A pool robot's handle carries a float at each end, which slides outward by hand to one of three settings. Design the inner part of that float; a cap closes its outer end.

- Datum: joint face with the cap, x 0, inward negative; trough floor z 0; trough centre line y 0; mm.
- Trough: open at the top, 8 mm half width at its floor, sides at 45°, rounding to 56 mm at z 60, then leaning in. It narrows inward by 0.55° a side and ends at x -112, where two ribs, at y ±20 to ±23 and z 30 to 47, reach x -110.4 and stop the float.
- Rails overhang beyond y ±48.5, underside at z 81.
- End cover: inner face at x 28.7 with the float in. It overhangs beyond y ±48.5 above z 78.5, and must stop the float.
- Sprung tooth: 4 mm wide, at x -9 with the float in, tip at z 3.3. Settings: 0, 14.35 and 28.7 mm out.
- Lift: 5 N from a foam core. The rest must flood and drain.
- Sun, chlorinated water. 40,000 a year.

Half a litre of foam gives the 5 N, so the housing fills the trough: a cup 110 mm long and up to about 111 mm wide, with 2 mm walls. It is moulded in ASA for the sun, open toward the cap, so that one deep core forms it. Its sides taper by 0.55° for release.

The keel has three holes, 14.35 mm apart, for the tooth. Each is 5.2 mm wide, and about 4.6 mm long at the outermost, so the tooth bears on both flanks. In water the foam lifts the float until the rails, the end cover and the leaning walls stop it. At the tooth that is about 0.9, 1.2 and 1.4 mm in the three settings, from the innermost out. With its free tip at z 3.3, the tooth would enter the holes by only 1.3, 1.2 and 1.0 mm: it would hold the innermost setting by less than 0.5 mm, and let go of the other two. So the designer of the end cover, which carries the tooth on a leaf, is asked to set the free tip 2 mm higher, at z 5.3. The leaf must slope up to it from its present root, as the float passes close above, and is pressed down to pass under the cap when the cover is fitted. To fill the holes of the lifted float, the tip must reach z 4.2, 4.5 and 4.7, so the leaf still presses it home in every setting. The edges of the holes stop it at the same depth as before, so the holes suit it as they are. The tooth's tip stays within the 2 mm wall, clear of the foam.

Two lugs, 8 mm long, stand on the shoulders at the open end. They run under the rails and meet the end cover after 28.7 mm. Two 3.5 mm vents on top, 14 mm from the joint, let air out of the part beyond the foam, and the first keel hole drains it. A dent in the inner end gives the fingers a hold.

The model, in FreeCAD:

```python
"""Float housing. Slides in its trough, to one of three settings.
Drawn in its place on the handle: the joint face is at x 187, the trough floor at z 175.3."""

import math
import FreeCAD as App
import Part
from FreeCAD import Vector

DRAFT = 0.6
LEG_FACE = 218
FLOAT_X, FLOAT_SEAM, FLOAT_TOP = 72, 187, 268
FLOAT_START = FLOAT_X + 4.7
FLOAT_VENTS = [(FLOAT_SEAM - 14, y) for y in (-10, 10)]
FLOAT_TRAVEL = LEG_FACE - 2.3 - FLOAT_SEAM  # until its lugs meet the end cover
DETENT_X = 178
DETENTS = [DETENT_X - k * FLOAT_TRAVEL / 2 for k in range(3)]
RAIL_Z = 256.3
FLOAT = [(6.7, 177.2, 3), (58.7, 226.8, 26.8), (52, 251, 4), (24, FLOAT_TOP, 70)]


def mirrored(half):
    """A whole outline from the corners of its right half."""
    return list(half) + [(-c[0], *c[1:]) for c in reversed(half) if c[0]]


def rect(u0, u1, v0, v1, radius=0):
    return [(u0, v0, radius), (u1, v0, radius), (u1, v1, radius), (u0, v1, radius)]


def corners_of(corners, x=0):
    """Each corner with its radius and the directions to the one before and the one after."""
    points = [Vector(x, c[0], c[1]) for c in corners]
    for k, (p, c) in enumerate(zip(points, corners)):
        back = (points[k - 1] - p).normalize()
        on = (points[(k + 1) % len(points)] - p).normalize()
        yield p, c[2] if len(c) > 2 else 0, back, on


def inset(corners, by):
    """The outline moved inward, with its radii kept concentric."""
    sense = math.copysign(1, sum(a[0] * b[1] - b[0] * a[1] for a, b in zip(corners, corners[1:] + corners[:1])))
    moved = []
    for p, radius, back, on in corners_of(corners):
        n0, n1 = Vector(0, back.z, -back.y) * sense, Vector(0, -on.z, on.y) * sense
        q = p + (n0 + n1) * (by / (1 + n0.dot(n1)))
        moved.append((q.y, q.z, radius and max(radius - by * math.copysign(1, n0.dot(on)), 0.3)))
    return moved


def sketch(corners, x):
    """A wire square to the x axis from corners (y, z) or (y, z, radius)."""
    bends, edges = [], []
    for p, radius, back, on in corners_of(corners, x):
        half = back.getAngle(on) / 2
        leg = radius / math.tan(half)
        middle = p + (back + on).normalize() * (radius / math.sin(half) - radius) if radius else None
        bends.append((p + back * leg, middle, p + on * leg))
    for (start, middle, end), following in zip(bends, bends[1:] + bends[:1]):
        if middle is not None:
            edges.append(Part.Arc(start, middle, end).toShape())
        if (following[0] - end).Length > 1e-5:
            edges.append(Part.LineSegment(end, following[0]).toShape())
    return Part.Wire(edges)


def lofted(rows):
    """A ruled loft through (place on the x axis, outline) rows."""
    return Part.makeLoft([sketch(corners, x) for x, corners in rows], True, True)


def pad(corners, start, end, draft=DRAFT):
    """An outline extruded along x from start to end; it narrows on the way by the draft."""
    return lofted([(start, corners), (end, inset(corners, abs(end - start) * math.tan(math.radians(draft))))])


def block(x0, x1, y0, y1, z0, z1):
    return Part.makeBox(x1 - x0, y1 - y0, z1 - z0, Vector(x0, y0, z0))


def finger_dent(end, way, depth):
    """The dent in a float's end, grown by depth."""
    rows = ((end + way, 259, 12), (end - way * (17 + depth / 2), 259.5, 11), (end - way * (27 + depth), 266, 8))
    return lofted([(x, inset(mirrored([(y, z, 4), (y + 9, 278)]), -depth)) for x, z, y in rows])


def float_section(depth):
    return inset(mirrored(FLOAT), depth)


def float_room(depth):
    return pad(float_section(depth), FLOAT_SEAM, FLOAT_START + depth, 0.55).cut(finger_dent(FLOAT_START, -1, depth))


def keel_holes():
    """They take the detent's tooth; the first also floods and drains the float's end."""
    keel, half = FLOAT[0][1], lambda x: 2.4 - (FLOAT_SEAM - x) * math.tan(math.radians(0.55))  # both flanks bear, where the draft lifts the keel too
    return [block(x - half(x), x + half(x), -2.6, 2.6, keel - 3, keel + 3) for x in DETENTS]


housing = pad(float_section(0), FLOAT_SEAM, FLOAT_START, 0.55)
lug = pad(rect(45, 50.7, 250.5, RAIL_Z - 1), FLOAT_SEAM, FLOAT_SEAM - 8)  # stop lugs
housing = housing.multiFuse([lug, lug.mirror(Vector(0, 0, 0), Vector(0, 1, 0))]).removeSplitter()
housing = housing.cut(finger_dent(FLOAT_START, -1, 0)).cut(float_room(2))
vents = [Part.makeCylinder(3.5 / 2, 15, Vector(x, y, 260)) for x, y in FLOAT_VENTS]
housing = housing.cut(vents + keel_holes())

result = housing
Part.show(result)
```
